- Keeps welding fume and spatter out of a bearing housing on a positioner's frame, and comes off for access to the shaft's bolt.
- Datum: the housing's outer end, a ring of 80.02 mm bore and 100 mm outside, flush with the frame's face. It has four M5 threads on a 90 mm circle.
- The housing sits in a 103 mm hole and may be set up to 1.5 mm off its centre. The gap round it must be covered too.
- Six washers move with the housing; their inner edges lie on a 120 mm circle.
- Inside, a bolt head turns 12 mm below the datum.
- No load but knocks. Visible from the operator's side.
- 30 a year.

The diameter is caught between two limits. With the housing fully to one side, the far edge of the frame's hole lies 51.5 + 1.5 = 53 mm from the cap's centre; the washers begin at 60 mm. A 116 mm disc overlaps the hole by at least 5 mm and misses the washers by 2 mm.

It is turned from 6061-T6 and anodised black, as nothing loads it and it is in view. The disc is 8 mm thick with a 2 mm chamfer round its rim. A 79.9 mm plug, 4 mm deep, centres it in the bore with 0.12 mm of play and leaves 8 mm to the turning bolt head. A small taper on the plug helps it find the bore. Four 5.5 mm holes take the M5 screws.

The part in build123d (millimetres):

```python
"""Idler cap."""

import math
from functools import cache
from build123d import *

CLEAR = {3: 3.4, 4: 4.5, 5: 5.5, 6: 6.6, 8: 9, 10: 11, 12: 13.5, 16: 17.5}
IDLER_BEARING = (40, 80, 23)
CAP_D, CAP_T, CAP_PCD = 116, 8, 90
ADD, CUT = Mode.ADD, Mode.SUBTRACT
UP = Rot(0, 0, 0)
FRONT = Rot(90, 0, 0)


def polar(r, angle):
    return (r * math.cos(math.radians(angle)), r * math.sin(math.radians(angle)))


def circle_of(pcd, n, start=0.0):
    return [polar(pcd / 2, start + 360 * k / n) for k in range(n)]


def rod(d, z0, z1, at=UP, spots=((0, 0),), mode=ADD):
    """Cylinders from z0 to z1 along the z axis of at."""
    with Locations(*[at * Pos(x, y, (z0 + z1) / 2) for x, y in spots]):
        Cylinder(d / 2, abs(z1 - z0), mode=mode)


def holes(at, spots, d, depth, above=0.0):
    """Holes into the face at; above clears what stands over that face."""
    rod(d, -depth, above, at, spots, CUT)


def outline(points, at=UP):
    """A sketch through (x, y) or (x, y, corner radius)."""
    with BuildSketch() as sketch:
        Polygon(*[p[:2] for p in points], align=None)
        for x, y, r in (p for p in points if len(p) > 2):
            fillet(sketch.vertices().sort_by_distance((x, y, 0))[0], r)
    face = sketch.sketch.face()
    return at * (face if face.normal_at().Z > 0 else -face)


def turned(points, at=UP, mode=ADD):
    """Revolves the half section (diameter, z) or (diameter, z, corner radius) about the z axis of at."""
    section = outline([(p[0] / 2, *p[1:]) for p in points], at * FRONT)
    revolve(section, Axis(at.position, Plane(at).z_dir), mode=mode)


@cache
def make_idler_cap():
    od = IDLER_BEARING[1]
    with BuildPart() as cap:
        turned([(0, CAP_T), (CAP_D - 4, CAP_T), (CAP_D, CAP_T - 2), (CAP_D, 0), (od - 0.1, 0), (od - 0.1, -3.2), (od - 1.7, -4), (0, -4)])
        holes(Pos(0, 0, CAP_T), circle_of(CAP_PCD, 4, 45), CLEAR[5], CAP_T)
    return cap.part


result = make_idler_cap()
```
